The carrier is the sealed housing of a sewer crawler's camera head; it holds the pan bearings, pan drive and lamps. Datum is the pan axis and the head's rear face, y forward. A closing plate meets it at y 8, with M4 screws at x ±58, z ±35; cheeks bolt on at x ±68, with M3 at y 26 and 62, z ±51. Two 20 × 37 × 9 bearings start at y 43 and 65, a 22 × 40 × 7 seal at 74.5, and the turning fork's flange at 83. Four M16 × 1 lamps face forward at x ±41, z ±39. The pan worm's bracket needs 3 mm dowels at x 1, z −38.9 and x −28.2, z −31.9, on an inner face at y 55. M3 screws hold it there at x −5.9, z −37.2 and x −21.4, z −33.5, and the head board stands on the same face on four M3 standoffs at x ±33, z −5 and 25. A head lead (M16 × 1.5) enters from below at x −28, y 26, and a fill valve (M10 × 1) in front at x 42, z −14. The lead's guard is held from below by M3 screws at x −43 and −13, y 62. Two M4 sealing screws close the purge holes on top, at x ±24, y 17. The head is filled with nitrogen to 0.5 bar. Outside pressure is 1 bar; 200 a year.

Everything that must line up with the pan axis belongs in one piece, so I mill it from a 6061-T6 block, room first, and anodise it.

The room is 100 × 98 mm with 8.5 mm corners, open to the rear, where a groove for 1.5 mm cord runs round it. The front wall is 13 mm thick, enough thread for the lamps. Between them it is pocketed 9 mm deep.

A 42 mm boss reaches back to y 43 for the rear bearing. A 50 mm nose runs forward to y 82 for front bearing and seal, 1 mm short of the fork's flange. A 32 mm hole between the seats leaves a shoulder for each outer ring.

The side walls are 18 mm thick, so that cheek and plate screws stay outside the seal. Pockets 15 mm deep lighten them from outside and leave 3 mm. Taken as a strip across a 51 mm pocket, that skin sees at most 0.5 × 0.1 × 51² / 3² = 14 MPa at 1 bar. Two purge holes on top, tapped M4, let the air out when nitrogen is filled in; sealing screws then close them.

The part in CadQuery (millimetres):

```python
"""Carrier."""

import math
import cadquery as cq

PITCH = {2: 0.4, 2.5: 0.45, 3: 0.5, 4: 0.7, 5: 0.8, 6: 1, 8: 1.25}  # ISO 261 coarse
GROOVE = {1: (1.3, 0.75), 1.5: (2.1, 1.1), 2: (2.7, 1.5)}  # cord: width and depth of its groove
LEAD_IN = 0.5
PRESS = 0.02
BEARING = {  # bore, outside, width, inner ring
    "6904": (20, 37, 9, 25.2),
}
EDGE = 5
LEAD_PORT = 16
WHEEL_TEETH, WORM_Q, PAN_M = 40, 12, 1  # single-start worms, pitch diameter in modules
LEAD_ANGLE = math.degrees(math.asin(1 / WORM_Q))
PAN_CENTRES = PAN_M * (WHEEL_TEETH / math.cos(math.radians(LEAD_ANGLE)) + WORM_Q) / 2
CARRIER_W = 136
CARRIER_H = 112
CARRIER_L = 68
BACK_T = 8
CARRIER_ROOM = (100, 98, 8.5)
FRONT_WALL = 13
CHEEK_RIM = CARRIER_H / 2 - EDGE
BACK_SCREWS = [(s * 58, t * 35) for s in (-1, 1) for t in (-1, 1)]
CHEEK_SIDE_SCREWS = [(y, t * CHEEK_RIM) for y in (26, 62) for t in (-1, 1)]
PURGE_PORTS = [(s * 24, 17) for s in (-1, 1)]
HEAD_SOCKET_AT, HEAD_FILL_AT = (-28, 26), (42, -14)  # underneath, and in the front wall
GUARD_Y = 62
GUARD_SCREW_X = 15
SIDE_POCKETS = [(41, 92, 42.5), (51, 56, 37.5), (24, 106, 44)]  # length, height and middle of the lightening behind each cheek
WALL_POCKETS, POCKET_DEPTH = [(52, 26, 0, 36), (28, 18, -36, 10), (28, 18, 36, 10)], 9  # width, height and middle of the lightening in the front wall
HEAD_LAMPS = [(s * 41, t * 39) for s in (-1, 1) for t in (-1, 1)]
PAN_BOSS, PAN_NOSE, PAN_BEARINGS, PAN_SEAL = (42, 43), (50, 82), (43, 65), (22, 40, 7)
PAN_WHEEL_Y = 31
PAN_SKEW = 13.5
PAN_FOOT_SCREWS = [(11.5, 3), (11.5, -13)]
PAN_FOOT_DOWELS = [(11.5, 10), (11.5, -20)]
WORM_Y = PAN_WHEEL_Y + 4
HEAD_POSTS = [(s * 33, z) for s in (-1, 1) for z in (-5, 25)]
FORE = (0, 1, 0)
AFT = (0, -1, 0)
UP = (0, 0, 1)
DOWN = (0, 0, -1)
SIDES = (-1, 1)


def drill(body, way, points, d, depth):
    """Holes at the points, in a face that looks along way."""
    for point in points:
        body = body.cut(cq.Workplane(cq.Plane(origin=point, normal=way)).circle(d / 2).extrude(-depth))
    return body


def tap(body, way, points, d, depth):
    """Blind tapped holes, drilled two pitches deeper than the thread."""
    body = drill(body, way, points, d, depth)
    return drill(body, way, points, round(d - PITCH[d] + 0.001, 1), depth + 2 * PITCH[d])


def seat(body, way, points, d, depth, lead_in=LEAD_IN):
    """Bores with a lead-in chamfer."""
    body = drill(body, way, points, d, depth)
    for point in points:
        body = body.cut(cq.Workplane(obj=cq.Solid.makeCone(d / 2 + lead_in, d / 2, lead_in, cq.Vector(*point), cq.Vector(*way) * -1)))
    return body


def port(body, way, points, d, depth):
    """Threaded holes through a wall, with a recess for the O-ring under the fitting's flange."""
    body = drill(body, way, points, d, depth)
    return drill(body, way, points, d + 2 * GROOVE[1][0], GROOVE[1][1])


def rounded(place, width, height, radius, depth, at=(0, 0)):
    """A block with rounded corners, extruded from the workplane."""
    sketch = cq.Sketch().rect(width, height).vertices().fillet(radius)
    return place.center(*at).placeSketch(sketch).extrude(depth)


def across(y):
    """The workplane across the carrier at y, its normal aft."""
    return cq.Workplane("XZ", origin=(0, y, 0))


WALL_Y = CARRIER_L - FRONT_WALL
PAN_MOTOR_PLACE = cq.Location((0, 0, 0), (0, 1, 0), 90 + PAN_SKEW) * cq.Location((PAN_CENTRES, WORM_Y, 0))  # z along the worm, x away from the wheel
PAN_FOOT_HOLES, PAN_DOWEL_HOLES = (
    [(PAN_MOTOR_PLACE * cq.Location((x, WALL_Y - WORM_Y, z))).toTuple()[0] for x, z in points]
    for points in (PAN_FOOT_SCREWS, PAN_FOOT_DOWELS)
)

half, top = CARRIER_W / 2, CARRIER_H / 2
carrier = across(BACK_T).rect(CARRIER_W, CARRIER_H).extrude(BACK_T - CARRIER_L)
carrier = carrier.cut(rounded(across(0), *CARRIER_ROOM, -WALL_Y))
for width, height, *middle in WALL_POCKETS:
    carrier = carrier.cut(rounded(across(WALL_Y), width, height, 8.5, -POCKET_DEPTH, at=middle))
carrier = carrier.union(across(PAN_BOSS[1]).circle(PAN_BOSS[0] / 2).extrude(PAN_BOSS[1] - WALL_Y))

# the cord seal's groove around the room
groove_w, groove_depth = GROOVE[1.5]
seal_w, seal_h, seal_r = CARRIER_ROOM[0] + 5, CARRIER_ROOM[1] + 5, CARRIER_ROOM[2] + 2.5
groove = rounded(across(BACK_T), seal_w + groove_w, seal_h + groove_w, seal_r + groove_w / 2, -groove_depth).cut(
    rounded(across(BACK_T), seal_w - groove_w, seal_h - groove_w, seal_r - groove_w / 2, -groove_depth)
)
carrier = carrier.cut(groove)

carrier = carrier.union(across(PAN_NOSE[1]).circle(PAN_NOSE[0] / 2).extrude(PAN_NOSE[1] - CARRIER_L))
front = [(0, PAN_NOSE[1], 0)]
carrier = seat(carrier, FORE, front, PAN_SEAL[1], PAN_SEAL[2] + LEAD_IN)
carrier = drill(carrier, FORE, front, BEARING["6904"][1] - PRESS, PAN_NOSE[1] - PAN_BEARINGS[1])
carrier = drill(carrier, FORE, front, 32, PAN_NOSE[1])
carrier = seat(carrier, AFT, [(0, PAN_BEARINGS[0], 0)], BEARING["6904"][1] - PRESS, BEARING["6904"][2])
carrier = port(carrier, FORE, [(x, CARRIER_L, z) for x, z in HEAD_LAMPS], 16, FRONT_WALL)
carrier = tap(carrier, AFT, [(x, BACK_T, z) for x, z in BACK_SCREWS], 4, 9.5)
carrier = tap(carrier, AFT, [(x, WALL_Y, z) for x, z in HEAD_POSTS] + PAN_FOOT_HOLES, 3, 7)
carrier = drill(carrier, AFT, PAN_DOWEL_HOLES, 3 - PRESS, 5.5)
carrier = drill(carrier, UP, [(x, y, top) for x, y in PURGE_PORTS], 4, top - CARRIER_ROOM[1] / 2)
carrier = port(carrier, DOWN, [(*HEAD_SOCKET_AT, -top)], LEAD_PORT, top - CARRIER_ROOM[1] / 2)
carrier = tap(carrier, DOWN, [(HEAD_SOCKET_AT[0] + s * GUARD_SCREW_X, GUARD_Y, -top) for s in SIDES], 3, 5.5)
carrier = port(carrier, FORE, [(HEAD_FILL_AT[0], CARRIER_L, HEAD_FILL_AT[1])], 10, FRONT_WALL)
for s in SIDES:
    for length, height, middle in SIDE_POCKETS:
        cheek = cq.Workplane("YZ", origin=(s * half, 0, 0))
        carrier = carrier.cut(rounded(cheek, length, height, 8.5, -s * 15, at=(middle, 0)))
    carrier = tap(carrier, (s, 0, 0), [(s * half, y, z) for y, z in CHEEK_SIDE_SCREWS], 3, 7)

result = carrier
```
